- Carries three air connections on the back of a robot's base, so that the tubes leave sideways, along the panel.
- Panel: flat steel, with two M3 nuts in it, 18 apart on an upright line. Screws come from outside.
- Unions: bulkhead type for 6 mm tube, thread M12 × 1, hexagon 14 across flats in front, nut 14 across flats and 3 thick behind; the tail, up to 12 in diameter, reaches 16 back from the wall's front face.
- The unions stand in a row parallel to the two nuts.
- Air at 6 bar; tubes are pushed in and pulled out by hand.
- The bracket's screws should stay within reach once the unions are in.
- Indoors; 500 a year.

The load is small: 6 bar on a 6 mm tube pushes with 17 N, so a hand's tug is the worst. A simple angle of 2 mm DC01, laser-cut, bent once and zinc-plated, is stiff enough and needs no tool of its own.

The unions stand 18 mm apart, which leaves 1.8 mm between their hexagons even corner to corner. Three of them make the bracket 54 mm long. Their 12.2 mm holes sit 16 mm off the panel: the nuts then clear the inside of the bend, and 3.9 mm of sheet remains above each hole. The upright is 26 mm high.

The foot is 24 mm deep, so the union tails lie over it. The two screw holes fall midway between the tails, 9 mm to either side of the middle, and a screwdriver passes between the unions.

The part in CadQuery (millimetres):

```python
"""Air bracket, drawn lying down: the panel's outer face is z = 0, and the upright line of its nuts runs along x."""

import cadquery as cq

CLEARANCE = {3: 3.4, 4: 4.5, 5: 5.5, 6: 6.6, 8: 9, 12: 13.5}  # ISO 273
SHEET, BEND_R = 2, 2
AIR_BRACKET = dict(width=54, foot=24, height=26, screws=[(-9, 9), (9, 9)])
UNION_PITCH = 18
UNION_Z = 16
UNION_HOLE = 12.2
UNION_PLACES = [(k * UNION_PITCH, UNION_Z) for k in (-1, 0, 1)]


def bracket_section(size):
    """An angle of sheet, its foot along y."""
    foot, height = size["foot"], size["height"]
    bend = BEND_R + SHEET
    return (
        cq.Workplane("YZ")
        .moveTo(0, 0)
        .lineTo(foot - bend, 0)
        .tangentArcPoint((foot, bend), relative=False)
        .lineTo(foot, height)
        .lineTo(foot - SHEET, height)
        .lineTo(foot - SHEET, bend)
        .tangentArcPoint((foot - bend, SHEET), relative=False)
        .lineTo(0, SHEET)
        .close()
    )


bracket = (
    bracket_section(AIR_BRACKET)
    .extrude(AIR_BRACKET["width"] / 2, both=True)
    .copyWorkplane(cq.Workplane("XY"))
    .pushPoints(AIR_BRACKET["screws"])
    .circle(CLEARANCE[3] / 2)
    .cutBlind(SHEET)
    .copyWorkplane(cq.Workplane("XZ", origin=(0, AIR_BRACKET["foot"], 0)))
    .pushPoints(UNION_PLACES)
    .circle(UNION_HOLE / 2)
    .cutBlind(SHEET)
)

result = bracket
```
